Two angular-contact bearings carry the screw of an electric cylinder. Their outer rings must be held in an aluminium block, and their grease kept from the belt drive behind.

Requirements, measured rearward from the rear bearing's face:
- Outer ring: 62 mm outside, land from 50 mm outward. The inner ring, 37 mm across, turns and must not be touched.
- Block: M66 x 1.5 internal thread from 2 to 12 mm. Another housing closes the block at 12 mm, so nothing may stand beyond that.
- A locknut turns inside: 35 mm across up to 11 mm, then 44 mm.
- A 35 x 47 x 6 mm shaft seal must run on the 35 mm part.
- Thrust of 11.6 kN pushes the bearings rearward; clamp them with at least 12 kN.
- It must come out again for a bearing change.
- 400 a year.

One threaded ring can do both jobs: press on the outer ring and house the seal. It is turned from 42CrMo4 and blackened.

A plain nose 61.5 mm across and 2 mm long enters ahead of the thread and bears on the outer ring. Its bore is 50 mm, well clear of the inner ring. Behind it a 43 mm lip stops the seal, which is pressed into a 47 mm seat from 4.5 mm to the rear face. The seat also clears the locknut's 44 mm head.

The ring is 11.5 mm long and ends 0.5 mm inside the block. About 7.4 mm of full thread remain after the chamfers. The thread holds the clamping force and, at worst, the whole thrust on top of it. With half of that length as metal, they shear the aluminium at (12,000 + 11,600) / (π × 66 × 3.7) = 31 MPa, far below what a structural alloy bears.

There is no room for a hexagon, so four holes of 3 mm, 4 mm deep on a 57 mm circle, take a pin wrench. For 12 kN at a friction of 0.2 it needs roughly 160 Nm, or 1.4 kN a pin. The alloy steel keeps such small holes in shape.

CAD program (CadQuery, mm):

```python
"""Bearing retainer."""

import cadquery as cq

SCREW_SEAL, SCREW_SEAL_Z = (35, 47, 6), 4.5  # in the retainer, between the bearings and the belt
RETAINER_L = 11.5
EDGE = 0.5
THREAD_D, PITCH = 66, 1.5
THREAD_EDGE = 0.7 * PITCH

thread_r = THREAD_D / 2
nose_r = 61.5 / 2
bearing_r = 50 / 2
lip_r = 43 / 2
seal_r = SCREW_SEAL[1] / 2

outside = [
    (nose_r - EDGE, 0),
    (nose_r, EDGE),
    (nose_r, 2),
    (thread_r - THREAD_EDGE, 2),
    (thread_r, 2 + THREAD_EDGE),
    (thread_r, RETAINER_L - THREAD_EDGE),
    (thread_r - THREAD_EDGE, RETAINER_L),
]
bore = [
    (bearing_r + EDGE, 0),
    (bearing_r, EDGE),
    (bearing_r, 3),
    (lip_r + EDGE, 3),
    (lip_r, 3 + EDGE),
    (lip_r, SCREW_SEAL_Z - EDGE),
    (lip_r + EDGE, SCREW_SEAL_Z),
    (seal_r, SCREW_SEAL_Z),
    (seal_r, RETAINER_L - EDGE),
    (seal_r + EDGE, RETAINER_L),
]

result = (
    cq.Workplane("XZ")
    .polyline(outside + bore[::-1])
    .close()
    .revolve(360, (0, 0), (0, 1))
    .faces(">Z")
    .workplane(origin=(0, 0, RETAINER_L))
    .polarArray(57 / 2, 0, 360, 4)
    .hole(3, 4)  # for a pin wrench
)
```
